The pilot stage steers oil to either end of a larger valve's spool. Design its body; 1,500 a year. Datum: the middle of its sole, sizes in mm.

- Below: an ISO 4401-03 face with four M5 screws.
- Inside: a spool of 10 diameter, moving 3 each way. Its inner lands lie 4.5 to 8.75 from the middle, its end lands 17 to 21.5. At rest P is lapped by 1, and A and B open to the drain by 0.75.
- Each end: a solenoid tube with an M20 x 1 spigot, 6.5 long. A 1.5 washer, resting 21.5 from the middle, and a 10 long spring reach to a seat 2 beyond the end face. The solenoid's flange is 44 x 47, centred on the spool, with M3 screws on 36.5 x 40.
- In P: an M5 x 8 orifice screw.

P, A and B see 250 bar; the drain and spring rooms see 150.

Continuously cast GJL-300 bar is sawn and milled to 44 x 62 x 49 mm. The oil rings are too small to core, so a cutter reaches them through the bore: five rings, 14 mm in diameter and 4 mm wide, at 7.5 mm pitch. That pitch puts the edges of A and B at 5.5 and 9.5 mm, as the lands require.

The spring, washer and seat add up to end faces 31 mm from the middle. The solenoid's flange reaches 23.5 mm below the spool, so the bore lies 24 mm above the sole.

Drillings of 3 mm, most of them slanting, join the ports to the rings, each from a milled flat. The one from P is tapped for the orifice screw. Small 2 mm holes vent the spring rooms to the drain rings.

The M5 heads sink into wells 7 mm deep. The upper M3 holes run out into these wells, which still leaves about 6 mm of thread.

The model, in CadQuery:

```python
"""Pilot body."""

import cadquery as cq
from math import cos, radians, sin, tan

DUCT_D = 3
DUCT_SPOT = (3.5, 8)  # milled flat, so that the drill starts square
M5_CORE = 4.2
MOUTH_BREAK = 0.5
NG6_PORTS = {"P": (-10.4, -1.25), "T": (10.4, -1.25), "A": (0, 7.55), "B": (0, -9.95)}
NG6_BOLTS = [(15.5, 20.25), (16.25, -20.25), (-16.25, -20.25), (-15.5, 20.25)]
NG6_MOUTH = (7.5, 3)
NG6_RECESS = (12.35, 1.4)
PILOT_W, PILOT_L, PILOT_H, PILOT_AXIS, PILOT_CHAMFER = 44, 62, 49, 24, 0.5
WELL_D, WELL_DEPTH, PILOT_HOLE = 9, 7, 5.3
P_BORE, P_BORE_L, P_PITCH, P_RING_D, P_RING_W, P_DUCT_END = 10, 43, 7.5, 14, 4, 6.5
T_DUCT_FROM, T_DUCT_TO = 2.4, 15.5  # the drain drillings start deep under the seal, and end wide of rings A and B
ORIFICE_TAP = 11
ORIFICE_DRILL = 12.3
VENT_D = 2
VENT_AT = 7.25
FACE_RECESS = (25.2, 1.5)
TUBE_THREAD, TUBE_PITCH, TUBE_TAP = 20, 1, 8  # this thread takes the oil's thrust, so a coil comes off with its tube sealed
FLANGE_TAP, FLANGE_DRILL, M3_CORE = 6.3, 7.2, 2.5  # the upper holes run out into the screw wells
FLANGE_PITCH = (36.5, 40)
FLANGE_SCREWS = [(a * FLANGE_PITCH[0] / 2, b * FLANGE_PITCH[1] / 2) for a, b in ((1, 1), (-1, 1), (-1, -1), (1, -1))]
P_SEAT = (P_BORE_L - PILOT_L) / 2
P_DUCTS = [((*NG6_PORTS[port], T_DUCT_FROM if port == "T" else NG6_RECESS[1]), (P_DUCT_END * sin(radians(a)), y, PILOT_AXIS - P_DUCT_END * cos(radians(a))))
           for port, y, a in (("P", 0, -25), ("A", NG6_PORTS["A"][1], 0), ("B", -P_PITCH, 0), ("T", T_DUCT_TO, 40), ("T", -T_DUCT_TO, 40))]


def turned(profile):
    """A solid of revolution about Z from (radius, z) corners."""
    return cq.Workplane("XZ").polyline(profile).close().revolve(360, (0, 0, 0), (0, 1, 0)).val()


def point(d, angle=140):
    """The length of a drill's point."""
    return d / 2 * tan(radians(90 - angle / 2))


def drilled(d, depth, angle=140):
    """The room that a drill leaves, down from z = 0."""
    return turned([(0, 0), (d / 2, 0), (d / 2, -depth), (0, -depth - point(d, angle))])


def tapped(d, depth, core, core_depth, angle=140):
    return turned([(0, 0), (d / 2, 0), (d / 2, -depth), (core / 2, -depth), (core / 2, -core_depth), (0, -core_depth - point(core, angle))])


def lead_in(d):
    """The chamfer at a bore's mouth, down from z = 0."""
    return turned([(0, 0), (d / 2 + MOUTH_BREAK, 0), (d / 2, -MOUTH_BREAK), (0, -MOUTH_BREAK)])


def mouth(start, end):
    """The place at the mouth of a slanting hole, with Z pointing out of it."""
    return cq.Plane(start, normal=cq.Vector(start) - cq.Vector(end)).location


def length(start, end):
    return (cq.Vector(end) - cq.Vector(start)).Length


def outward(side, y, z):
    """A plane on a spool's axis, with Z pointing out of the near (-1) or far (1) end and Y up."""
    return cq.Plane((0, y, z), xDir=(-side, 0, 0), normal=(0, side, 0))


body = (
    cq.Workplane("XY")
    .box(PILOT_W, PILOT_L, PILOT_H, centered=(True, True, False))
    .edges("|Y and >Z")
    .chamfer(PILOT_CHAMFER)
)

body = body.cut(cq.Workplane(outward(1, 0, PILOT_AXIS)).circle(P_BORE / 2).extrude(PILOT_L / 2, both=True))
for k in range(-2, 3):  # rings too small to core are cut
    body = body.cut(cq.Workplane(outward(1, k * P_PITCH, PILOT_AXIS)).circle(P_RING_D / 2).extrude(P_RING_W / 2, both=True))

flange_screw = tapped(3, FLANGE_TAP, M3_CORE, FLANGE_DRILL)
for s in (-1, 1):
    end = outward(s, s * PILOT_L / 2, PILOT_AXIS)
    body = body.cut(cq.Workplane(end).circle((TUBE_THREAD - TUBE_PITCH) / 2).extrude(P_SEAT))
    body = body.cut(cq.Workplane(end).circle(TUBE_THREAD / 2).extrude(-TUBE_TAP))
    body = body.cut(lead_in(P_BORE).moved(end.location * cq.Location((0, 0, P_SEAT))))
    body = body.cut(cq.Workplane(end).circle(FACE_RECESS[0] / 2).extrude(-FACE_RECESS[1]))
    # vents the spring room to the drain ring
    body = body.cut(drilled(VENT_D, PILOT_L / 2 - 2 * P_PITCH).moved(end.location * cq.Location((0, VENT_AT, 0))))
    for x, y in FLANGE_SCREWS:
        body = body.cut(flange_screw.moved(end.location * cq.Location((x, y, 0))))

body = (
    body.faces(">Z")
    .workplane(origin=(0, 0, PILOT_H))
    .pushPoints(NG6_BOLTS)
    .cboreHole(PILOT_HOLE, WELL_D, WELL_DEPTH)
)

port_mouth = drilled(*NG6_MOUTH).rotate((0, 0, 0), (1, 0, 0), 180)
for x, y in NG6_PORTS.values():
    body = body.cut(cq.Workplane("XY").center(x, y).circle(NG6_RECESS[0] / 2).extrude(NG6_RECESS[1]))
    body = body.cut(port_mouth.moved(cq.Location((x, y, 0))))

for duct in P_DUCTS:
    body = body.cut(drilled(*DUCT_SPOT, 180).moved(mouth(*duct)))
    body = body.cut(drilled(DUCT_D, length(*duct)).moved(mouth(*duct)))
body = body.cut(tapped(5, ORIFICE_TAP, M5_CORE, ORIFICE_DRILL).moved(mouth(*P_DUCTS[0])))

result = body
```
